We need a flat, sealed mounting for a cable penetrator on a thin round hull tube. Heights are from the tube's axis. The tube's inside is at 70 mm and its outside at 73.65 mm. A flat of 23.4 mm diameter is milled at 72.3 mm, with an 18 mm hole through its middle.

The penetrator has an M10x1 stud, 13 mm long, under a round shoulder of 20 mm diameter. It seals with a 10 x 2 mm O-ring round the stud. A thin nut, 14 mm across flats and 3 mm thick, goes on from inside the tube; its tightening must not load the tube's wall. Sea water at 10 bar outside, proof at 15, and air inside. Make 80 a year.

The wall is about 2.3 mm thick under the flat, too thin for an O-ring recess, so the seat brings its own thickness. It is a flanged bush, turned from 6061-T6, anodised and bonded into the hole.

The flange is 23 mm across and 3.2 mm thick. At proof the sea presses it onto the flat with 1.5 × π/4 × 23² = 620 N, so pressure closes the bond. A recess of 15.6 mm diameter and 1.55 mm depth squeezes the 2 mm O-ring by 22% and keeps it close to the stud.

The 17.7 mm spigot leaves 0.15 mm for epoxy and reaches 5.3 mm in. It ends 3 mm inside the tube's bore, so the nut sits on a flat face clear of the curved wall. Nut and penetrator clamp only the seat. Seat and nut take 8.5 + 3 = 11.5 mm of the 13 mm stud.

CAD program (OpenSCAD, mm):

```openscad
// Feed seat. z points outward from the milled flat, which lies 72.3 mm from the tube's axis.

$fn = 96;

bond_gap = 0.15;
recess_over = 5.5;
recess_depth = 1.55;
plain_port = 10.1;
feed_hole_d = 18;
feed_d = 23;
feed_t = 3.2;
feed_in = 5.3;
feed_seat_out = [
    [feed_hole_d / 2 - 0.6, -feed_in],
    [feed_hole_d / 2 - bond_gap, 0.5 - feed_in],
    [feed_hole_d / 2 - bond_gap, 0],
    [feed_d / 2, 0],
    [feed_d / 2, feed_t]
];

// An inner outline, from the far end back: a bore with the O-ring's recess at its far end.
function recessed_bore(d, start, end) = [
    [(d + recess_over) / 2, end],
    [(d + recess_over) / 2, end - recess_depth],
    [d / 2, end - recess_depth],
    [d / 2, start]
];

rotate_extrude()
    polygon(concat(feed_seat_out, recessed_bore(plain_port, -feed_in, feed_t)));
```
